Three finned heaters in an oven are to be changed as one unit, drawn out sideways through a port in the hot air pan. Design the plate that carries them. Datum: the port's centre.
- The port is 224 mm long and 55 mm high, and must be shut when the heaters are in.
- The pan has M4 nuts at 120 mm to each side, 27 mm above and below.
- Each heater is a hairpin with two M14 bushes 38 mm apart. Six bushes stand in one row, all at a pitch of 38 mm.
- A heater weighs 0.62 kg. A rest bears its far end, 359 mm away.
- On its way out the plate passes an opening of 262 x 76 mm.
- Air inside is at up to 200 °C. The heaters' sheaths are earthed through the plate.
- 1200 a year.

Drawing three heaters out together calls for a plate that is both carrier and lid. It measures 256 x 70 mm, which leaves 3 mm all round in the outer opening and laps the port by 16 mm at each end and 7.5 mm above and below.

The load is small: half of 3 x 0.62 kg hangs on the plate, about 9 N. Sheet of 1.5 mm is enough, and stays flat under the nuts.

I choose DX51D with an aluminium coat. Paint would suffer at 200 °C and would also insulate the heaters' sheaths from earth, while this sheet keeps its own coat and needs no finishing.

The laser cuts everything in one go: six 14.5 mm holes at 19, 57 and 95 mm either side of the middle, and four 4.5 mm holes for the screws. The corners are rounded to 4 mm.

The part in CadQuery (millimetres):

```python
"""Bank plate. Carries three heaters by their M14 bushes, and shuts their port in the pan"""

import cadquery as cq

SIDES = (-1, 1)
SHEET = 1.5
CLEAR = {3: 3.4, 4: 4.5, 5: 5.5, 6: 6.6, 8: 9, 12: 13}
HEATER_SPAN = 38
HEATER_PITCH = 2 * HEATER_SPAN
BANK_BUSHES = [(k * HEATER_PITCH + s * HEATER_SPAN / 2, 0) for k in (-1, 0, 1) for s in SIDES]
BANK_PLATE = (256, 70)
BANK_SCREWS = [(a * 120, b * 27) for a in SIDES for b in SIDES]


def rounded_plate(length, width, radius, thick):
    return (
        cq.Workplane("XY")
        .rect(length, width)
        .extrude(thick)
        .edges("|Z")
        .fillet(radius)
    )


plate = rounded_plate(*BANK_PLATE, 4, SHEET)
holes = (
    cq.Workplane("XY")
    .pushPoints(BANK_BUSHES)
    .circle(14.5 / 2)
    .extrude(SHEET)
    .pushPoints(BANK_SCREWS)
    .circle(CLEAR[4] / 2)
    .extrude(SHEET)
)

result = plate.cut(holes)
```
